When a prosthetic knee bends, the upper rear corner of its hydraulic damper comes into view, with a sealing plug that nobody should touch. A cover is wanted there, 3,000 a year.

Positions are from the damper's axis backward, and from its lower pivot upward:
- The damper's block is 30 mm wide, with its rear face 25.5 mm back and its upright rear corners rounded to 5 mm.
- Behind 14.5 mm the block's top is a step at 111 mm, with the plug in it 18.5 mm back. The step's rear edge is bevelled, from 25.5 mm back at 105.8 mm high to 22.5 mm back at 111 mm. In front of the step the body rises to 118 mm, and a round flange of 13.5 mm radius to 128.5 mm.
- Two M2.5 holes in the rear face, 7.5 mm to each side, at 101.5 mm.
- The socket passes close behind at full bend: stay within 30 mm back up to 108 mm high, falling to 22 mm back at 124 mm.
- Load: cloth, and a thumb's push. The block may reach 85 °C.
- Removable with a hand key.

It is a light shell with no duty but to cover, so I mould it in PC-ABS with a 1.6 mm wall.

The shell wraps the block's rear and both sides with 0.2 mm of room. Its rear face lies at 27.3 mm up to 108 mm high, then slopes in to 19.5 mm at 123.5 mm, inside the socket's path. Up this slope the wall grows from 1.4 to 2.1 mm. A closed top covers the plug. The front edge stands 14.7 mm back, just behind the raised body and clear of the flange.

The part is pulled backward off its core, so its sides spread slightly toward the front. The open lower end would leave the mould's halves sliding on each other; its edge leans 5 degrees, so they shut on a slope.

Two low bosses inside land on the block round the screws, and keep the rest of the wall off the warm metal. Their 2.8 mm holes pass the M2.5 screws.

The model, in CadQuery:

```python
"""Damper guard."""

import cadquery as cq

BODY_SECTION = [(-14, -15, 14), (25.5, -15, 5), (25.5, 15, 5), (-14, 15, 14)]
BODY_REAR, BODY_HALF = BODY_SECTION[2][:2]
BLOCK_FRONT = 14.5
GUARD_ROWS = [(95, 27.3, 6.9), (108, 27.3, 5), (123.5, 19.5, 5)]  # height, rear, corner radius
GUARD_END = (96.5, 5)  # its open lower end: height at the rear, and the lean on which the mould's halves shut
GUARD_WALL = 1.6
GUARD_EDGE = BLOCK_FRONT + 0.2
GUARD_SCREW_AT = (7.5, 101.5)
SIDES = (-1, 1)


def guard_body(inset):
    outlines = []
    for k, (z, rear, corner) in enumerate(GUARD_ROWS):
        half, shift = BODY_HALF + 0.2 + GUARD_WALL - inset, (-inset, 0, -inset)[k]
        corners = [(5, -half - 0.4), (rear - inset, -half), (rear - inset, half), (5, half + 0.4)]
        if k != 2:
            plane = cq.Plane((0, 0, z + shift), (1, 0, 0), (0, 0, 1))
        else:
            plane = cq.Plane((0, 0, z + shift + 0.03 * rear), (1, 0, -0.03), (0.03, 0, 1))
        outline = cq.Sketch().polygon(corners + corners[:1]).vertices(">X").fillet(corner - inset).reset()
        outlines.append(outline.moved(cq.Location(plane)))
    return cq.Workplane("XY").placeSketch(*outlines).loft(ruled=True)


def guard_end():
    """The plane of the guard's lower edge, which falls toward the front."""
    height, lean = GUARD_END
    return cq.Plane(cq.Location((GUARD_ROWS[0][1], 0, height), (0, -lean, 0)))


screws = [(side * GUARD_SCREW_AT[0], GUARD_SCREW_AT[1]) for side in SIDES]
screw_plane = cq.Workplane("YZ", origin=(BODY_REAR, 0, 0))

guard = (
    guard_body(0)
    .cut(guard_body(GUARD_WALL))
    .intersect(cq.Workplane("YZ", origin=(GUARD_EDGE, 0, 0)).center(0, 110).rect(80, 80).extrude(40))
    .intersect(cq.Workplane(guard_end()).rect(100, 100).extrude(60))
    .union(screw_plane.pushPoints(screws).circle(5 / 2).extrude(0.5))
    .cut(screw_plane.pushPoints(screws).circle(2.8 / 2).extrude(4))
)

result = guard
```
